- Stiffens the rubber wiper at the end of a linear guide block; the rubber is bonded to it.
- 40,000 a year, two to a block, one at each end.
- Datum for (x, y), mm: block's middle, rail's foot.
- Lies on an end cap: x ±24.3, top 29.5, underside 13.2 left of x 0 and 5.5 right of it. It mustn't stand out beyond the cap.
- Pegs on the cap, 1.3 high: a round one, 2.9 across, at (17, 9), and an upright blade, 1.2 wide in x and 2.9 long in y, at (−14, 17.5).
- An M6 fitting passes through at (−1.5, 23) and clamps the plate with about 700 N through a ring of 8 outside diameter.
- Rail, which it must never touch: (10, 3.5), (6.2, 5.7), (6.2, 8.97), (10, 13.5), (10, 15.5), (9, 16.5), (−9, 16.5), (−10, 15.5), (−10, 13.4), (−13, 11.7).
- Coolant and swarf.

A flat plate can be turned over, so one blank fits both ends of the block. I stamp it from stainless 430, 0.8 mm thick, which resists coolant.

The outline is the cap's own. The opening stays 1.5 mm away from the rail all round; the rubber bridges that distance, and steel can't score the rail. The opening leaves out the ball grooves, which only the rubber has to follow.

Two 3 mm holes fit the pegs with 0.1 mm of play; sideways the blade has about 0.2 mm, which takes up an error in their spacing. The 6.3 mm hole passes the M6 fitting and still leaves the clamping ring a seat 0.85 mm wide. The narrowest web, between the left peg hole and the opening, is about 1.4 mm, more than one and a half thicknesses, so the punch doesn't tear it. Corners are rounded by 0.8 mm, one thickness, to spare the die.

The part in CadQuery (millimetres):

```python
"""Seal plate."""

import cadquery as cq
from math import radians, tan

LEG_Y, WING_Y = 5.5, 13.2  # undersides, right and left of the rail
CHAMFER = 1
SPIGOT_D = 3
RAIL_W = 23
RAIL_H = 16.5
RAIL_X = -1.5
NOSE_X, NOSE_Y, FLANK = RAIL_X + RAIL_W / 2, 13.5, 50
WAIST_X, WAIST_Y, FOOT_SLOPE = 6.2, 5.7, 30
BACK_X, BACK_Y = -10, WAIST_Y + WING_Y - LEG_Y  # the shoulder on the rail's left is as high above WING_Y as the waist is above LEG_Y
CAP_W = 48.6
CAP_TOP = 29.5
PORT = (RAIL_X, 23)
PLATE_T = 0.8
DOWELS = [(-14, 17.5), (17, 9)]
PORT_HOLE = 6.3
PLATE_GAP = 1.5

FLANK_END = (WAIST_X, NOSE_Y - (NOSE_X - WAIST_X) * tan(radians(FLANK)))


def rail_section(gap):
    left, slope = NOSE_X - RAIL_W, tan(radians(FOOT_SLOPE))
    foot = WAIST_Y - (NOSE_X - WAIST_X) * slope
    return (
        cq.Workplane("XY")
        .polyline([
            (left, 0), (NOSE_X, 0), (NOSE_X, foot), (WAIST_X, WAIST_Y), FLANK_END, (NOSE_X, NOSE_Y), (NOSE_X, RAIL_H - CHAMFER),
            (NOSE_X - CHAMFER, RAIL_H), (BACK_X + CHAMFER, RAIL_H), (BACK_X, RAIL_H - CHAMFER),
            (BACK_X, BACK_Y), (left, BACK_Y - (BACK_X - left) * slope),
        ])
        .close()
        .offset2D(gap, "intersection")
    )


def end_section():
    """The outline that cap, seal plate and end seal share, before its corners are chamfered and rounded and the rail's opening is cut."""
    return (
        cq.Workplane("XY")
        .polyline([
            (-CAP_W / 2, WING_Y), (0, WING_Y), (0, LEG_Y),
            (CAP_W / 2, LEG_Y), (CAP_W / 2, CAP_TOP), (-CAP_W / 2, CAP_TOP),
        ])
        .close()
    )


result = (
    end_section()
    .extrude(PLATE_T)
    .edges("|Z and (<X or >X)")
    .chamfer(CHAMFER)
    .cut(rail_section(PLATE_GAP).extrude(PLATE_T))
    .edges("|Z")
    .fillet(PLATE_T)
    .pushPoints(DOWELS)
    .circle(SPIGOT_D / 2)
    .cutThruAll()
    .pushPoints([PORT])
    .circle(PORT_HOLE / 2)
    .cutThruAll()
)
```
